Upright bars close the ends of a doll cradle. Each one stands between a lower and an upper rail, and together they set how far apart the rails are.

- Rails: 16 mm thick, with 110 mm of clear height between them.
- Both rails have blind sockets 8 mm deep, facing each other, so the floors are 126 mm apart. The sockets will be bored to suit the part in whole millimetres, and need at least 4 mm of wood on each side. The upper ones also get a countersunk mouth, 0.75 mm deep, to lead the bars in; the 4 mm counts below it.
- The bar must stand 90 N sideways at its middle, and 90 N along its length without coming out.
- Small children handle it and may chew it.
- 30,000 a year, at the lowest possible cost.

At 30,000 a year any turned shape costs lathe time, so this is plain round bamboo rod, sawn to length.

The sideways pull sets the diameter. Taken as simply supported over 110 mm, the bar sees 90 x 110/4 = 2475 Nmm. That is 51 MPa at 7.9 mm across, but 123 MPa at 5.9 mm, which is too much for bamboo. The rails allow sockets of up to 8 mm, so 7.9 mm it is, with 0.1 mm left for glue.

Glued over 7.25 mm inside the upper socket's countersunk mouth, the rod has about 180 mm² of joint. A 90 N pull along it gives 0.5 MPa.

The length is 126 mm, exactly from floor to floor. Pressed home, the bars bottom at both ends and fix the rails' distance without any measuring.

The model, in CadQuery:

```python
"""End spindle."""

import cadquery as cq

RAIL_H = 27
LOWER_Z, END_TOP_Z = 76, 213  # undersides: lower rails, foot rail and headboard
SOCKET_D = 8
SOCKET_DEPTH, GLUE_PLAY = 8, 0.1  # the spindles bottom at both ends and so set each frame's height
SPINDLE_D = SOCKET_D - GLUE_PLAY
SPINDLE_Z = LOWER_Z + RAIL_H - SOCKET_DEPTH
END_SPINDLE = END_TOP_Z + SOCKET_DEPTH - SPINDLE_Z

result = cq.Workplane("XY").circle(SPINDLE_D / 2).extrude(END_SPINDLE)
```
